In a hand-held digital syringe, this part carries the knob and the plunger, and its movement is measured. Positions run back from its front end at home; heights are from its lower running edge.

- Two fixed bearings, at 63.5 to 66.5 and 95 to 98 mm, have slots 12.04 mm high and 2.15 mm wide.
- The knob's carrier has a 2.04 mm slot that ends at 118.8 mm, and two 1.5 mm cross pins at 116.5 mm, 4.4 and 9.3 mm high.
- A scale strip, 112 x 8 x 0.8 mm, lies on the front face from 0.5 mm, at mid-height. A wiper above it earths the part.
- Travel is 61 mm, ended by the front bearing.
- A stop blade can swing in 0.35 mm under the lower edge and must catch the part from either side.
- A rubber tyre drives the lower edge at 105.5 mm.
- A 10 N sideways knock on the knob, 139.5 mm back, does no harm at full draw.
- 2,000 a year; room temperature, ethanol wipes.

The sideways knock sets the thickness. At full draw the knob's end is 139.5 + 61 - 98 = 102.5 mm beyond the rear bearing, so 10 N gives 1,025 N mm. A 2 x 12 mm section has 12 x 2² / 6 = 8 mm³, which makes 128 MPa against about 205 MPa yield for soft 304. At 1.5 mm it would be 228 MPa, and the slide would stay bent.

The profile is laser cut from sheet with stock on the two running edges. These are then ground to 12 mm, because the bearings allow only 0.04 mm of play and any more tilt would falsify the reading. Stainless steel also earths through the wiper without a coating that could wear off.

A dog at the front end, 2.5 mm long, hangs 2.1 mm below the edge. The stop blade meets it from either side, and its rear face reaches the front bearing after 63.5 - 2.5 = 61 mm. Behind it, past a short relief, the edge is straight, so the tyre can roll on it over the whole stroke. The two pin holes are drilled in a jig.

A grinding wheel can't leave a sharp corner behind the dog. A 0.2 mm radius there would take up the bearing's 0.04 mm of play and wedge the slide about 0.08 mm before the dog lands. So the laser profile has a relief in the lower edge right behind the dog, 1 mm long and 0.5 mm deep from the ground edge, where the wheel runs out. It enters the front bearing only in the last millimetre of travel, and 2 of the bearing's 3 mm still guide the edge there; the tyre never comes nearer the front end than 105.5 - 61 = 44.5 mm.

The part in build123d (millimetres):

```python
"""Slide. The dog under its inner end meets the repeat stop, and the front bearing at full stroke."""

from build123d import *

PIN = 1.5
SLIDE_X, SLIDE_Z, SLIDE_L, SLIDE_H, SLIDE_T, DOG_L, DOG_H = 10.5, 13, 118.8, 12, 2, 2.5, 2.1
RELIEF_L, RELIEF_H = 1, 0.5  # the grinding wheel runs out here, behind the dog
ARM_PINS = [(127, 17.4), (127, 22.3)]

with BuildPart() as slide:
    with BuildSketch():
        Polygon((0, -DOG_H), (DOG_L, -DOG_H), (DOG_L, RELIEF_H), (DOG_L + RELIEF_L, RELIEF_H), (DOG_L + RELIEF_L, 0),
                (SLIDE_L, 0), (SLIDE_L, SLIDE_H), (0, SLIDE_H), align=None)
        with Locations(*[(x - SLIDE_X, z - SLIDE_Z) for x, z in ARM_PINS]):
            Circle(PIN / 2, mode=Mode.SUBTRACT)
    extrude(amount=SLIDE_T)

result = slide.part
```
